Between a gearmotor and a driven wheel, this shaft must pass on 12 N m and take the wheel's load itself, so that the gearbox carries none. Distances run outward from the inner face of the bearing housing. The gearbox shaft, 14 mm with a 5 mm key standing 2 mm proud from 2 to 17 mm, ends at 19 mm. Two bearings of 20 mm bore sit at 25 to 37 and 52 to 64 mm in a 42 mm housing bore. Sleeves of 20.2 mm bore fill the gaps beside them, from 37 to 52 and from 64 to 70 mm. The wheel hub has a 20 mm bore from 70 to 95 mm, takes a 6 × 6 × 18 mm key, and is clamped from outside by an M8 screw and washer. A key can reach in radially at 12 mm. At worst the wheel pushes with 500 N at 75 mm. The robot works indoors; 400 axles are needed a year.

The load hangs 17 mm beyond the middle of the outer bearing: 500 N × 17 mm is 8.5 N m, or 11 MPa in a 20 mm shaft. Strength is easy, so the fits and joints set the shape. C45 bar is turned, then the keyseats are milled.

The inner end is a 26 mm head with a 14 mm bore, 18 mm deep, for the gearbox shaft. An open 5 mm slot takes its key; 12 N m presses on the slot's side with about 54 MPa. An M5 set screw opposite, at 12 mm, stops the joint from rattling.

The head's shoulder at 25 mm is the stop for everything that the end screw clamps. The bearing seat is 20.01 mm for a light press, and the wheel seat 19.98 mm, so the hub slips on by hand. The axle ends at 94 mm, 1 mm inside the hub face, so the washer clamps the hub and not the shaft.

The part in OpenSCAD (millimetres):

```openscad
// Axle.

$fn = 96;

WHEEL_W = 40;
TRACK = 440;
AXLE_D = 20;
BEARING_W = 12;
ARM_X = 145;
INNER_BEARING = 25;
OUTER_BEARING = 52;
LIP = 3;
ARM_NOSE = OUTER_BEARING + BEARING_W + LIP;
WHEEL_OUT = (TRACK + WHEEL_W) / 2 - ARM_X;
KEY = 6;
KEY_LONG = 18;
KEY_AT = 82;
GEARBOX_SHAFT = 14;
AXLE_BACK = 3;
AXLE_HOLES = 18;
COLLAR_D = 26;
KEYSEAT = AXLE_D / 2 - 3.5;
THREAD = 8;
PITCH = 1.25;
eps = 0.01;

// A cylinder from z0 to z1.
module rod(d, z0, z1) {
    translate([0, 0, z0])
        cylinder(d = d, h = z1 - z0);
}

// A blind thread down from the origin, with the tap drill's run-out.
module tapped(d, pitch, deep) {
    rod(d, -deep, eps);
    rod(d - pitch, -deep - 2 * pitch, eps);
}

// Revolves (diameter, z) corners about Z.
module turned(profile) {
    rotate_extrude()
        polygon([for (p = profile) [p[0] / 2, p[1]]]);
}

// An upright slot centred at height z, cut outwards from x.
module keyseat(long, wide, x, z) {
    translate([x, 0, z])
        rotate([90, 0, 90])
            linear_extrude(10)
                hull()
                    for (side = [-1, 1])
                        translate([0, side * (long - wide) / 2])
                            circle(d = wide);
}

module axle_blank() {
    end = WHEEL_OUT - 1;
    // k6 under the bearings, a slip fit in the wheel
    seat = AXLE_D + 0.01;
    hub = AXLE_D - 0.02;
    turned([
        [0, AXLE_BACK],
        [COLLAR_D - 1, AXLE_BACK],
        [COLLAR_D, AXLE_BACK + 0.5],
        [COLLAR_D, INNER_BEARING],
        [seat, INNER_BEARING],
        [seat, ARM_NOSE - LIP],
        [hub, ARM_NOSE - LIP + 1],
        [hub, end - 1],
        [AXLE_D - 2, end],
        [0, end]
    ]);
}

// An open slot for the gearbox's key, and the wheel's keyseat to DIN 6885.
module axle_keyseats() {
    keyseat(26, 5, 5, 8);
    keyseat(KEY_LONG, KEY, KEYSEAT, KEY_AT);
}

difference() {
    axle_blank();

    // Gearbox shaft bore and its chamfered rim
    rod(GEARBOX_SHAFT, AXLE_BACK - eps, AXLE_BACK + AXLE_HOLES);
    translate([0, 0, AXLE_BACK - eps])
        cylinder(r1 = GEARBOX_SHAFT / 2 + 0.5 + eps, r2 = GEARBOX_SHAFT / 2, h = 0.5 + eps);

    translate([0, 0, WHEEL_OUT - 1])
        tapped(THREAD, PITCH, AXLE_HOLES);

    // Set screw, through one side of the collar
    translate([0, 0, 12])
        rotate([0, -90, 0])
            rod(5, 0, COLLAR_D);

    axle_keyseats();
}
```
